A small crane worn on the back hangs on a crosswise bar that a back frame grips. A second bar, 112 mm further up the crane's side plates and gripped by the same frame, keeps the crane from tipping about this one. From the bar's middle, the frame's clamps sit at 80 mm on each side, 19.7 mm wide with a round 25 mm bore; the crane's two side plates of aluminium, 8 mm thick with 25.3 mm holes, are joined to the bar for good at 178 mm on each side. With 30 kg on the hook, each plate loads the bar with about 670 N across its length; it is used outdoors, and five are needed a year.

The clamps and plates both ask for a round 25 mm bar. A tube in 6061-T6 welds to the aluminium plates and saves weight over a solid bar.

The bar is bent most between the clamps, which are too narrow to be relied on to hold it straight. The lever is the 98 mm from the middle of a clamp to the plate: 670 N × 98 mm = 66 N m. A 2 mm wall has a section modulus of 770 mm³, which gives 85 MPa. That leaves a factor of about three to yield for jolts, and the spot is far enough from the weld to keep its full strength.

The tube is sawn square at 416 mm, so its ends stand 26 mm outside the plates. They stay open, and are deburred inside and out.

CAD program (build123d, mm):

```python
"""Lower cross tube."""

from functools import cache
from build123d import *

CROSS_D = 25
CROSS_WALL = 2
CROSS_OUT = 208
ADD = Mode.ADD


def disc(d, x=0, y=0):
    return Face(Wire.make_circle(d / 2, Plane((x, y, 0))))


def pad(face, start, end, plane=Plane.XY, mode=ADD):
    """Extrudes a sketch on the plane between two heights."""
    extrude(plane.offset(start) * face, amount=end - start, dir=plane.z_dir, mode=mode)


@cache
def make_cross_tube(half):
    """Its ends are deburred and left open."""
    with BuildPart() as tube:
        pad(disc(CROSS_D) - disc(CROSS_D - 2 * CROSS_WALL), -half, half)
    return tube.part


result = make_cross_tube(CROSS_OUT)
```
